Turning a key by 90° must pull a cabinet door shut against its foam seal and hold it there. The part wanted sits on the lock's spindle and catches behind the body's rim. Datum: the spindle's axis and its shoulder, inward positive.

- Spindle 8 mm square, 3.8 mm long beyond the shoulder, with an M6 thread for a flange bolt 14 mm across.
- Rim: its edge is 33 mm from the axis, its inner face 7.5 mm inward of the shoulder with the door shut. A side wall stands 56.8 mm from the axis.
- In the open position the part must lie clear of the rim.
- It draws the door in by 2.3 mm as it turns.
- Force at the rim: 55 N from the seal, 130 N with wind suction.
- Key effort 2 N m at most.
- Damp, and it slides on paint. 3,000 a year.

The rim lies 7.5 mm deeper than the spindle's shoulder, so a flat bar would miss it. The cam is a 20 mm wide strip cranked by 7.5 mm. The crank begins 14 mm from the axis, clear of the bolt's flange. The tongue ends at 48 mm, reaching 15 mm behind the rim and staying more than 8 mm off the side wall.

I use 4 mm S235. It is 0.2 mm thicker than the spindle's square is long, so the bolt clamps the cam itself. Beside the 8.2 mm square hole, 130 N × 42 mm gives about 173 MPa, below the 235 MPa yield.

The leading edge has a 10° ramp, 2.7 mm deep: 2.3 mm to draw the door in and 0.4 mm to find the rim. A shallow ramp keeps the key effort down.

Laser cutting gives the outline and the hole. A brake makes the crank, the ramp is ground, and zinc plating protects faces that would rub paint off.

The model, in FreeCAD:

```python
"""Cam. Origin on the spindle's shoulder. The tongue's underside bears behind the body's front flange."""

import FreeCAD as App
import Part
from FreeCAD import Vector
from math import radians, tan

T = 1.2  # skins, bent to an inside radius of one thickness
DOOR_DEPTH, DOOR_GAP = 19, 5.5
DOOR_Y = -DOOR_GAP - DOOR_DEPTH
SQUEEZE = 2.3
LOCK_BARREL = 18
SPINDLE = 8
SHOULDER = LOCK_BARREL + 0.2
CAM_T, CAM_W, CAM_L, CRANK_AT, CRANK_ANGLE = 4, 20, 48, 14, 30
RAMP, RAMP_ANGLE, RAMP_FROM = SQUEEZE + 0.4, 10, 30
CRANK = T - DOOR_Y - SHOULDER

t, run = CAM_T, CRANK / tan(radians(CRANK_ANGLE))
miter = t / 2 * tan(radians(CRANK_ANGLE / 2))

# corners of the bent sheet, as (x, z)
low_outer = (CRANK_AT + miter, 0)
low_inner = (CRANK_AT - miter, t)
high_inner = (CRANK_AT + run + miter, CRANK)
high_outer = (CRANK_AT + run - miter, CRANK + t)


def bends(shape, *corners):
    """The bend edges at corners of the profile."""
    middles = [Vector(x, 0, z) for x, z in corners]
    return [e for e in shape.Edges if any(e.CenterOfMass.distanceToPoint(m) < 1e-4 for m in middles)]


def end_corners(shape, x):
    """The upright edges at one end of the cam."""
    return [
        e for e in shape.Edges
        if len(e.Vertexes) == 2
        and all(abs(v.X - x) < 1e-4 for v in e.Vertexes)
        and abs(e.Vertexes[0].Y - e.Vertexes[1].Y) < 1e-4
    ]


profile = [
    (-CAM_W / 2, 0), low_outer, high_inner, (CAM_L, CRANK),
    (CAM_L, CRANK + t), high_outer, low_inner, (-CAM_W / 2, t),
]
points = [Vector(x, -CAM_W / 2, z) for x, z in profile]
cam = Part.Face(Part.makePolygon(points + points[:1])).extrude(Vector(0, CAM_W, 0))
cam = cam.makeFillet(t, bends(cam, low_inner, high_inner))
cam = cam.makeFillet(2 * t, bends(cam, low_outer, high_outer))
cam = cam.makeFillet(CAM_W / 2 - 1, end_corners(cam, -CAM_W / 2))
cam = cam.makeFillet(t, end_corners(cam, CAM_L))

square = SPINDLE + 0.2
cam = cam.cut(Part.makeBox(square, square, 2 * t, Vector(-square / 2, -square / 2, -t)))

# the leading edge draws the door in
width = RAMP / tan(radians(RAMP_ANGLE))
corner = Vector(RAMP_FROM, -CAM_W / 2, CRANK)
ramp = Part.Face(Part.makePolygon([
    corner, corner + Vector(0, width, 0), corner + Vector(0, 0, RAMP), corner,
])).extrude(Vector(CAM_L, 0, 0))

result = cam.cut(ramp)
Part.show(result)
```
